At the top of a thin mast on a survey drone sits a unit with satellite receiver and compass. The mast head joins the two.

- Below: a vertical glass-fibre rod, 5 mm in diameter, on the unit's centre line.
- Above: the unit's flat underside, 43 mm square, with two M3 threads 15 mm apart and only 4 mm deep. It weighs 26 g.
- The unit must not turn on the mast, since that would falsify the heading. It must come off for replacement with a hex key.
- Nothing magnetic in the head itself.
- At most 5 g. The mast's swing is tuned to stay below rotor speed, with little mass on top.
- A hard landing loads it with about 2 N.
- 400 a year.

The compass rules out steel, and the 5 g limit asks for something small. Turned 6061 aluminium meets both, at about 3.6 g.

The head is a 22 mm disc, 3 mm thick, on an 8 mm neck. With M3 x 6 screws, a 3 mm disc leaves 3 mm of thread in the unit, short of the bottom of its 4 mm holes. The two 3.2 mm holes at 15 mm pitch fix the heading, and the screw heads clear the neck by 0.65 mm. They come out from below with a key. The compass rules out ordinary steel for them too, since they end inside the unit: they must be A4 stainless, which is hardly magnetic.

The rod is bonded into a 5.1 mm bore, which leaves 0.05 mm all round for adhesive. The bore is 10 mm deep and stops 2 mm short of the top, so the rod's end sets the height. A round bore can't set the angle, so the head is bonded in a jig that lines up its screw holes. Disc, neck and bore are turned in one set-up, and the screw holes are drilled in a jig.

The part in build123d (millimetres):

```python
"""Mast head. Platform for the GPS unit, its top at z = 0. It is bonded on the rod in a jig that holds its two screw holes in line with the drone's tail boom, on which the mast stands. This sets the compass's heading."""

from build123d import *

M3_CLEAR = 3.2
MAST_BORE = 5.1
HEAD_D, HEAD_FLANGE, HEAD_NECK, HEAD_HIGH, HEAD_SEAT = 22, 3, 8, 12, 10
GPS_PITCH = 15
UP = (Align.CENTER, Align.CENTER, Align.MIN)
DOWN = (Align.CENTER, Align.CENTER, Align.MAX)
GPS_SCREWS = [(s * GPS_PITCH / 2, 0) for s in (-1, 1)]

with BuildPart() as head:
    Cylinder(HEAD_D / 2, HEAD_FLANGE, align=DOWN)
    Cylinder(HEAD_NECK / 2, HEAD_HIGH, align=DOWN)
    with Locations((0, 0, -HEAD_HIGH)):
        Cylinder(MAST_BORE / 2, HEAD_SEAT, align=UP, mode=Mode.SUBTRACT)
    with Locations(*GPS_SCREWS):
        Cylinder(M3_CLEAR / 2, HEAD_FLANGE, align=DOWN, mode=Mode.SUBTRACT)

result = head.part
```
